Each of a robot's two antennae needs a foot that joins its steel stalk to the plastic head. Datum: the outer seat on the head's boss, on the antenna's axis.

- Boss: printed nylon, 12 mm thick, with a round recess of 20.6 mm at the seat. The hole through it is 12.3 mm across, with a flat 5.15 mm from the axis.
- Inside the head there is room for a washer of 8.4 × 24 × 2 mm and an M8 lock nut 9.2 mm high.
- Stalk: steel tube, 9 mm outside and 7 mm inside, bonded on from outside. It is bent, so it must not turn.
- A 2 mm lamp lead runs through everything.
- Load: 20 N sideways at the antenna's tip, 254 mm from the stalk's foot.
- The nut must not crush the nylon over time.
- 24 a year.

Every feature but one is round about the same axis, so this is a bar-turned part in free-cutting steel, with a milled flat and a black finish.

A 20 × 2 mm flange sits in the recess. Below it, a 12 mm shank with a flat 5 mm from the axis keys into the hole, so the bent stalk keeps its direction while the nut is tightened. The shank is 11.8 mm long in a 12 mm boss: after 0.2 mm of squeeze the washer lands on steel, and the nylon is loaded no further. A 6.4 mm neck gives the M8 thread a clean end, and the stud reaches 26 mm down, past the nut.

A 6.9 mm spigot, 12 mm long, fits the tube with room for adhesive. A 3 mm bore passes the lead. The pull makes 5.1 N·m at the spigot's foot, or 163 MPa in this hollow section, which the steel carries.

The part in OpenSCAD (millimetres):

```openscad
// Antenna root.

$fn = 96;

// turned steps: [diameter, start, end]
root_outside = [[8, -26, -14.8], [6.4, -14.8, -11.8], [12, -11.8, 0], [20, 0, 2], [6.9, 2, 14]];
root_inside = [[3, -26, 14]];
root_flat = 5;
root_edge = 0.3;
eps = 0.01;

function reversed(points) = [for (i = [len(points) - 1 : -1 : 0]) points[i]];

// [radius, z] along the steps of a turned piece, outside (way 1) or inside (-1), with its standing corners chamfered.
function flank(steps, way, edge) = [
    for (k = [0 : len(steps) - 1])
        let (d = steps[k][0])
        for (side = [[steps[k][1], 1, k - 1], [steps[k][2], -1, k + 1]])
            let (
                z = side[0],
                inward = side[1],
                other = side[2],
                proud = other < 0 || other >= len(steps) || way * (d - steps[other][0]) > 3 * edge,
                corner = proud ? [[d / 2 - way * edge, z], [d / 2, z + inward * edge]] : [[d / 2, z]]
            )
            each (inward > 0 ? corner : reversed(corner))
];

// A turned piece.
module turned(outside, inside, edge) {
    rotate_extrude()
        polygon(concat(flank(outside, 1, edge), reversed(flank(inside, -1, edge))));
}

module root() {
    d = root_outside[2][0];
    start = root_outside[2][1];
    end = root_outside[2][2];

    difference() {
        turned(root_outside, root_inside, root_edge);
        translate([root_flat, -d / 2, start - eps])
            cube([2, d, end - start + eps]);
    }
}

root();
```
